Closes the top of a robot's shoulder drum, over a motor and its leads. Fitters take it off between hires with one hand tool, and the robot gets knocked in transport.

Datum: the drum's milled rim is z = 0, its axis x = y = 0, with the arm toward +x.
- Rim outside: radius 120 in front, widening behind through (-72, ±109) to x = -157, with rounded corners about (-129, ±66).
- Opening: radius 111 in front, back to x = -149.
- Tapped holes M5, 11 deep, at (113, 0), (0, ±113) and (-133, ±67), in bosses of radius 9 that stand into the opening. At (0, ±113) the rim also swells outward, to y = ±124.
- The motor ends 6 mm below the rim.
- No working load; dry hall. The drum it sits on is painted aluminium, and the two must match.
- 400 a year.

The cap takes knocks, not loads, and must match a painted aluminium arm. At 400 a year a sand casting in A356 does that, with 2 mm of stock under the rim, which is faced flat.

The top is a shallow dome of 650 mm radius, 25 mm high, with a 4 mm wall. Its outline follows the drum's rim only roughly. Beside the rear corners, at y = ±58, the drum's rim ends at x = -145. With its corners at (-146, ±74) the cap would end at -150 there, so its 6 mm skirt would overhang by 5 mm and rest on barely 1 mm, which casting tolerance can turn into a slit. A skirt thickened on the inside would rest better, but keep the whole overhang. So the cap's corners are drawn in to (-141, ±73): at y = ±58 it ends at -147, overhangs by 2 mm and rests on 4 mm. Round the corners themselves it then stops up to 3 mm short of the rim's edge. That leaves a narrow ledge in sight but no gap, since the drum's screw bosses fill the opening there.

The five screws sit in recesses that leave a 4 mm seat, spot-faced to 10.5 mm for button heads, so nothing stands proud to catch or shear. At the front and sides the screws are 113 mm from the axis and the cap's rim is at 120. A closed recess 13 mm wide would leave at most half a millimetre of skin outside it, which would not pour. So each recess opens out through the rim. Bosses inside carry the metal round the recesses.

The part in CadQuery (millimetres):

```python
"""Shoulder cap."""

import math
import cadquery as cq

CLEAR = {3: 3.4, 4: 4.5, 5: 5.5, 6: 6.6, 8: 9, 10: 11}
DRUM_TOP = 478
CAP_SCREWS = [(113, 0), (0, 113), (0, -113), (-133, 67), (-133, -67)]
CAP_FRONT, CAP_SIDE, CAP_REAR = 120, [(-72, 107), (-141, 73)], -157  # the rear corners are drawn in, so that the skirt beside them rests on the drum's rim
CAP_TOP, CAP_DOME, CAP_CENTRE = 503, 650, -32
CAP_WALL, CAP_SEAT, COVER_STOCK, COVER_SPOT = 4, 4, 2, 10.5
RECESS_D = (13, 28)  # screw recesses: at the seat, and 20 above it


def cap_plan(z, inset):
    (middle, corner) = [(x + inset * abs(x) / 160, y - inset * (0.9 if y > 90 else 0.6)) for x, y in CAP_SIDE]
    flip = lambda p: (p[0], -p[1])
    start = (0, CAP_FRONT - inset)
    outline = (
        cq.Workplane("XY", origin=(0, 0, z))
        .moveTo(*flip(start))
        .threePointArc((CAP_FRONT - inset, 0), start)
        .threePointArc(middle, corner)
        .threePointArc((CAP_REAR + inset, 0), flip(corner))
        .threePointArc(flip(middle), flip(start))
        .close()
        .val()
    )
    return outline.fillet2D(20, [v for v in outline.Vertices() if v.X < -100])


def dome_of(radius, top, half, x=0):
    """A shallow spherical crown on a drum."""
    height = lambda r: top - radius + math.sqrt(radius**2 - r**2)
    return (
        cq.Workplane("XZ", origin=(x, 0, 0))
        .moveTo(0, top)
        .threePointArc((half / 2, height(half / 2)), (half, height(half)))
        .lineTo(half, top - 60)
        .lineTo(0, top - 60)
        .close()
        .revolve(360, (0, 0), (0, 1))
    )


def shell(wall, low):
    sides = cq.Solid.makeLoft([cap_plan(low, 1.5 * wall + low / 12), cap_plan(32, 1.5 * wall + 32 / 12)], True)
    return cq.Workplane(obj=sides).intersect(dome_of(CAP_DOME - wall, CAP_TOP - DRUM_TOP - wall, 170, CAP_CENTRE))


def boss(x, y, z, wall):
    """The boss round a screw recess."""
    small, wide = RECESS_D
    side = [(small / 2 + wall - 0.5, z - 12), (small / 2 + wall, z), (wide / 2 + wall, z + 20), (wide / 2 + wall + 0.5, z + 30)]
    return (
        cq.Workplane("XZ", origin=(x, y, 0))
        .polyline([(0, z - 12), *side, (0, z + 30)])
        .close()
        .revolve(360, (0, 0), (0, 1))
    )


def notch(x, y, z, centre):
    """Each recess opens out through the rim."""
    turn = math.degrees(math.atan2(y, x - centre * (x < -100)))
    low, high = RECESS_D[0], RECESS_D[1] + 4
    return (
        cq.Workplane("XY", origin=(8, 0, z))
        .slot2D(16 + low, low)
        .workplane(offset=26)
        .slot2D(16 + high, high)
        .loft(ruled=True)
        .rotate((0, 0, 0), (0, 0, 1), turn)
        .translate((x, y, 0))
    )


# A domed cover on z = 0, with stock under its rim, and the hollow in it
hollow = shell(CAP_WALL, -4)
for x, y in CAP_SCREWS:
    hollow = hollow.cut(boss(x, y, CAP_SEAT, CAP_WALL + 1))

cover = (
    shell(0, -COVER_STOCK)
    .faces("%SPHERE")
    .edges()
    .filter(lambda e: e.BoundingBox().zmax < CAP_TOP - DRUM_TOP - 1)  # the rim of the dome
    .fillet(2.5)
)
for x, y in CAP_SCREWS:
    cover = cover.cut(notch(x, y, CAP_SEAT + 0.5, CAP_CENTRE))
cover = cover.cut(hollow)

cover = cover.cut(cq.Workplane("XY", origin=(0, 0, -5)).box(340, 340, 5, centered=(True, True, False)))
cover = cover.cut(cq.Workplane("XY").pushPoints(CAP_SCREWS).circle(CLEAR[5] / 2).extrude(CAP_SEAT + 2))
cover = cover.cut(cq.Workplane("XY", origin=(0, 0, CAP_SEAT)).pushPoints(CAP_SCREWS).circle(COVER_SPOT / 2).extrude(3))

result = cover
```
